A robot vacuum's brush needs something behind it that wipes the floor and sends the dirt up into the brush.

- Datum: the floor, and the rear wall of the brush guard's mouth where it would meet the floor.
- The mouth is 135 mm wide. Its rear wall runs from about 3 to 14 mm above the floor and leans 0.6 degrees toward the brush. The part mounts on this wall.
- Brush: 38 mm across its fins, with its axis 19 mm ahead of the datum and 19 mm up. It must not rub on the part.
- The guard and brush float together and can press the part 1.4 mm down onto the floor. Only their weight does so, with about 1.3 N at the part, and it has to press the brush's fins 1 mm onto a hard floor.
- Hard floors and carpet, grit, hair, some water.
- 100,000 a year.

A plain strip is enough, because the wall already holds it at the right angle. It is die cut from 0.8 mm EPDM sheet, which is soft and doesn't mind water, and it is glued to the wall.

The strip is 134 mm wide, which leaves half a millimetre at each side of the mouth. It is 9.6 mm high, and its lower edge ends 1.4 mm above the floor until the guard comes down. About 8 mm lies on the wall for the glue, and the lowest 1.6 mm hangs free.

A strip that reached the floor before the guard came down would have 3 mm hanging free, and that edge would be too stiff. With EPDM at about 4 N/mm² and a section of 134 × 0.8³ / 12 = 5.7 mm⁴, it would buckle at π² × 4 × 5.7 / (4 × 3²) = 6 N, and the guard brings 1.3. The floor's drag, about 1 N, would bend the edge back by only half a millimetre, which would let the guard down by less than 0.1 mm instead of 1.4. The guard would ride on the strip and the fins would barely touch a hard floor. So the lower edge stands higher by the guard's whole 1.4 mm. With the guard down it just touches the floor, and the fins are pressed on by their full 1 mm. Glued any lower, it would hold the guard up by as much.

The brush sets the height of the top edge. At 11 mm up its fins reach 17.2 mm back from the axis and the strip's face stands at 18.1, so 0.9 mm is left. Carried up to the top of the wall, at 14 mm, the strip would stand 0.3 mm inside the fins' circle. The corners are rounded by 0.5 mm.

CAD program (CadQuery, mm):

```python
"""Scraper lip. Lines the rear of the guard's mouth, wipes the floor and leads the dirt up the brush.
Drawn lying flat: y runs up the wall from the floor, and z from the wall toward the brush."""

import cadquery as cq

TROUGH_Z = 14
GUARD_MOUTH = (135, 11, 49)
LIP_LOW = 1.4  # the lower edge above the floor; the guard comes down by as much

width = GUARD_MOUTH[0] - 1
height = TROUGH_Z - 3 - LIP_LOW

result = (
    cq.Workplane("XY", origin=(0, LIP_LOW + height / 2, 0))
    .box(width, height, 0.8, centered=(True, True, False))
    .edges("|Z")
    .fillet(0.5)
)
```
